Two rocker switches and two signal lamps on an oven's control panel need a coloured, printed field round them that tells the user which is which. It goes on the painted steel panel before the devices are pushed in from the front.

Datum midway between the rockers, x to the right, y up. Rockers: centres at x = ±25, y = 0; panel cut-out 22.2 wide and 30.2 high; bezel 26 x 32. Their snap wedges stand out to 31.3 mm overall in height and must pass. Lamps: centres at x = ±25, y = 43; hole 16.3, bezel 19 in diameter.

The panel ends at x = ±70. A controller begins at y = 79, and valve handles reach up to y = -33. The bezels must still sit flat and the switches still snap in. It is wiped with alcohol; 1,200 a year.

Anything thick under the bezels would spoil the switches' snap fit, so this is a self-adhesive polyester film of 0.25 mm, which also stands alcohol.

The field is 93 x 86 with R2 corners, from y = -29.5 to 56.5. That stays clear of the valve handles and the controller, and leaves nearly 10 mm beside the rocker openings.

The rocker openings are 23.6 x 31.6, which is 1.4 mm more than the panel's cut-outs. The 31.3 mm over the snap wedges then passes without tearing the film, and the 26 x 32 bezel still hides the edge, though by only 0.2 mm above and below, so the film has to be laid on with care. The lamps have no wedges, and their holes match the panel at 16.3 mm.

A steel-rule die cuts outline and openings in one stroke, which keeps them true to each other.

CAD program (OpenSCAD, mm):

```openscad
// Switch overlay. The origin is the film's centre, 13.5 mm above the datum midway between the rockers; x to the right, y up, z out of the panel.
// Names with X or Z give places on the oven, from its left wall and from the bench.

$fn = 96;

LABEL_T = 0.25;
OVERLAY_Z = 146.5;
PANEL_X = 87;
SWITCH_XS = [PANEL_X - 25, PANEL_X + 25];
LAMP_Z = 176;
ROCKER_Z = 133;
ROCKER_CUT = [30.2, 22.2];
LAMP_HOLE = 16.3;

// A self-adhesive film, drawn without its print.
module label(w, h, r = 2) {
    linear_extrude(LABEL_T)
        offset(r = r)
            square([w - 2 * r, h - 2 * r], center = true);
}

module overlay() {
    difference() {
        label(93, 86);
        for (x = SWITCH_XS) {
            translate([x - PANEL_X, LAMP_Z - OVERLAY_Z, 0])
                cylinder(d = LAMP_HOLE, h = 1, center = true);
            translate([x - PANEL_X, ROCKER_Z - OVERLAY_Z, 0])
                cube([ROCKER_CUT[1] + 1.4, ROCKER_CUT[0] + 1.4, 1], center = true);  // the snap wedges pass
        }
    }
}

overlay();
```
